A wheel turns on ball bearings on a fixed axle, which is clamped between two rails. This part keeps the wheel at its distance from the inner rail.

- Rail face to the bearing's inner ring: 55 mm.
- Axle: 24.96 mm in diameter. It is pushed through after the wheel is in place.
- The rail has a slot for the axle, 25.5 mm wide, along which the wheel is moved to tension its chain.
- The bearing's inner ring is 33.6 mm in outside diameter. The part must not touch anything outside it.
- A turning hub may come within 19 mm of the rail; inside it, the room is 53 mm in diameter.
- It takes the clamp load of an M16 axle nut and about 1 kN of side load in a turn.
- Wet and muddy. 800 a year.

The two ends ask for different diameters. At the bearing the part must stay on a 33.6 mm ring, so the body is 32 mm. At the rail, a 32 mm tube over a 25.5 mm slot would stand on barely 3 mm each side and dig in under the nut. So that end gets a 44 mm foot, 5 mm thick, which stands on about 7 mm each side of the slot, between the chamfers of its bore and rim. A short cone leads from the foot to the body and keeps a sharp corner out of the load path.

The bore is 26 mm, about 1 mm wider than the axle, so the axle can pick the spacer up and centre it as it goes through. A 1.5 mm chamfer on the foot's rim helps it slide in past the rail.

It is turned from S355 tube to 55 mm in length and zinc plated, since paint would creep under the clamp load and loosen the nut.

CAD program (CadQuery, mm):

```python
"""Inner spacer."""

import cadquery as cq

WHEEL_Y = 580
BEARING_W = 15
BEARING_AT = 40
SPACER_D, SPACER_BORE, SPACER_FOOT_D, SPACER_FOOT_T = 32, 26, 44, 5  # the foot bridges the rail's slot
FOOT_LEAD_IN = 1.5
INNER_Y = 440
RAIL_W = 30
INNER_WEB = INNER_Y + RAIL_W

SEAT_OUT = BEARING_AT + BEARING_W
SPACER_L = WHEEL_Y - INNER_WEB - SEAT_OUT

# The foot of the spacer stands on its rail, at z = 0
length, r, wide, bore = SPACER_L, SPACER_D / 2, SPACER_FOOT_D / 2, SPACER_BORE / 2
outside = [
    (wide - FOOT_LEAD_IN, 0),
    (wide, FOOT_LEAD_IN),
    (wide, SPACER_FOOT_T),
    (r, SPACER_FOOT_T + 3),
    (r, length - 0.4),
    (r - 0.4, length),
]
inside = [(bore + 0.4, 0), (bore, 0.4), (bore, length - 0.4), (bore + 0.4, length)]

result = (
    cq.Workplane("XZ")
    .polyline(outside + inside[::-1])
    .close()
    .revolve(360, (0, 0, 0), (0, 1, 0))
)
```
